- Connects a reducer's output to the root of a robot's forearm.
- Datum: the reducer's output face and axis.
- Reducer side: the output is 100 mm across, with eight M5 threads on an 80 mm circle from 0°. Fixed parts begin 5 mm behind the face.
- Forearm side: a bore 134 mm across and 15 mm deep, starting 3 mm behind the face. Eight M6 screws come from the front on a 116 mm circle from 22.5°. A 6 mm dowel at 90°, 58 mm from the axis, sets the angle. The forearm's neck covers the M5 circle.
- A cable guard's collar, 46 x 3 mm, is held against the output face. The cables need a 29 mm way.
- Loads: 480 N m of tilt, 157 N m of torque.
- Annual need: 150.

Because the neck hides the reducer's screws, the joint is made in two steps: ring to output first, then forearm to ring on a wider circle.

The ring is 15 mm thick and fills the forearm's bore, which centres it. Its rear has a 100 mm recess 3 mm deep, which centres it on the output and leaves 2 mm to the fixed parts behind. A further 46 mm recess traps the collar, and a 33 mm hole passes the cables.

At 480 N m the worst M5 pulls 4 x 480 / (8 x 0.08) = 3.0 kN, and the worst M6 2.1 kN. The M5 heads sink 6 mm, which leaves 6 mm of metal under them. That thin seat and the threads call for steel, so I use C45, turned from bar and blackened. The M6 threads lie outside the large recess and get the full 15 mm.

The model, in CadQuery:

```python
"""Forearm adapter. z = 0 is the ring's rear, 3 mm behind the reducer's output face; +z points to the forearm."""

import cadquery as cq

CLEARANCE = 5.5  # M5
COUNTERBORE = 10  # M5
WIDE_FIT = 0.12
LEAD = 0.5  # lead-in chamfer of bores and spigots
SEAT_PRESS = 0.02  # the reamed seats of m6 dowels are this much under size
J4_OUTPUT = 100
J4_FACE = 38
ADAPTER, ADAPTER_Z, ADAPTER_THICK = 134, 35, 15
TUBE = 33
TUBE_FLANGE = 46

ADAPTER_SEAT, TUBE_FLANGE_THICK = J4_FACE - ADAPTER_Z, 3
FLANGE_SEAT = ADAPTER_SEAT + TUBE_FLANGE_THICK


def is_outer_corner(edge):
    """Every circular edge but the inside corners of the two seats."""
    place = round(2 * edge.radius()), round(edge.Center().z)
    return place not in ((J4_OUTPUT, ADAPTER_SEAT), (TUBE_FLANGE, FLANGE_SEAT))


# The ring, with the seats of the reducer's output and the tube's flange in its rear
adapter = (
    cq.Workplane("XY")
    .circle((ADAPTER - WIDE_FIT) / 2)
    .circle(TUBE / 2)
    .extrude(ADAPTER_THICK)
    .cut(cq.Workplane("XY").circle(J4_OUTPUT / 2).extrude(ADAPTER_SEAT))
    .cut(cq.Workplane("XY").circle(TUBE_FLANGE / 2).extrude(FLANGE_SEAT))
    .edges("%CIRCLE")
    .filter(is_outer_corner)
    .chamfer(LEAD)
)

# J4 output screws, M5
adapter = (
    adapter.faces(">Z")
    .workplane(origin=(0, 0, 0))
    .polarArray(40, 0, 360, 8)
    .cboreHole(CLEARANCE, COUNTERBORE, 6)
)

# Neck screws, tapped M6 through, and the neck's dowel
adapter = (
    adapter.faces(">Z")
    .workplane(origin=(0, 0, 0))
    .polarArray(58, 22.5, 360, 8)
    .hole(6)
    .faces(">Z")
    .workplane(origin=(0, 0, 0))
    .pushPoints([(0, 58)])
    .hole(6 - SEAT_PRESS, 8)
)

result = adapter
```
